A tilting popcorn kettle needs its rear journal, which also takes the operator's handle.

Work from the outer face of the kettle's bracket, along the pivot axis. The bracket is 3 mm thick behind that face, with a 10 mm hole, and will be welded to this piece. The fixed hanger starts 1 mm out and is 3 mm thick; its open slot is 12.3 mm wide. The hanger must not be able to spread away from the kettle, but needs 1 mm of play on each side. The handle is a 9.5 mm rod that crosses the axis at right angles, 26 mm out, and is welded in. The doors are 73 mm out.

The hand may pull with 50 N in any direction, 184 mm from the axis. Oil, steam and frequent wiping. 1,500 a year.

Everything here is round on one axis, so it is turned from stainless 304 bar, which also welds to the bracket, and then cross-drilled and passivated.

From the inside out there are three steps. A spigot, 9.95 mm across and 3 mm long, fills the bracket's hole. A neck of 12 mm runs in the slot with 0.3 mm of play; its length of 5 mm is the hanger's 3 mm plus 1 mm each side. Then comes a hub of 20 mm, too large for the slot, so the hanger cannot spread past it.

The hub is 31 mm long. The rod's 9.5 mm hole has 5.25 mm of metal beside it and toward the end.

The thinnest section is the spigot at the bracket's face. A 50 N pull along the axis gives 50 x 184 = 9.2 N m there, and 9,200 / 96.7 = 95 MPa, under half of the yield. The ends have 0.5 mm chamfers.

The part in FreeCAD (millimetres):

```python
"""Rear pivot."""

import FreeCAD as App
import Part
from FreeCAD import Vector

BRACKET_T = 3
BRACKET_Y = 146
PIVOT_D = 12
SPIGOT_D = 10
SPIGOT = SPIGOT_D - 0.05
HUB_D, HUB_L, NECK_L, HANDLE_Y = 20, 31, 5, 172
HANDLE_D = 9.5
CHAMFER = 0.5

spigot = Part.makeCylinder(SPIGOT / 2, BRACKET_T, Vector(0, 0, -BRACKET_T))
neck = Part.makeCylinder(PIVOT_D / 2, NECK_L)
hub = Part.makeCylinder(HUB_D / 2, HUB_L, Vector(0, 0, NECK_L))
pivot = spigot.multiFuse([neck, hub]).removeSplitter()

bottom_edge = min(pivot.Edges, key=lambda e: e.CenterOfMass.z)
top_edge = max(pivot.Edges, key=lambda e: e.CenterOfMass.z)
pivot = pivot.makeChamfer(CHAMFER, [bottom_edge, top_edge])

handle_hole = Part.makeCylinder(
    HANDLE_D / 2,
    2 * HUB_D,
    Vector(0, -HUB_D, HANDLE_Y - BRACKET_Y),
    Vector(0, 1, 0),
)

result = pivot.cut(handle_hole)
Part.show(result)
```
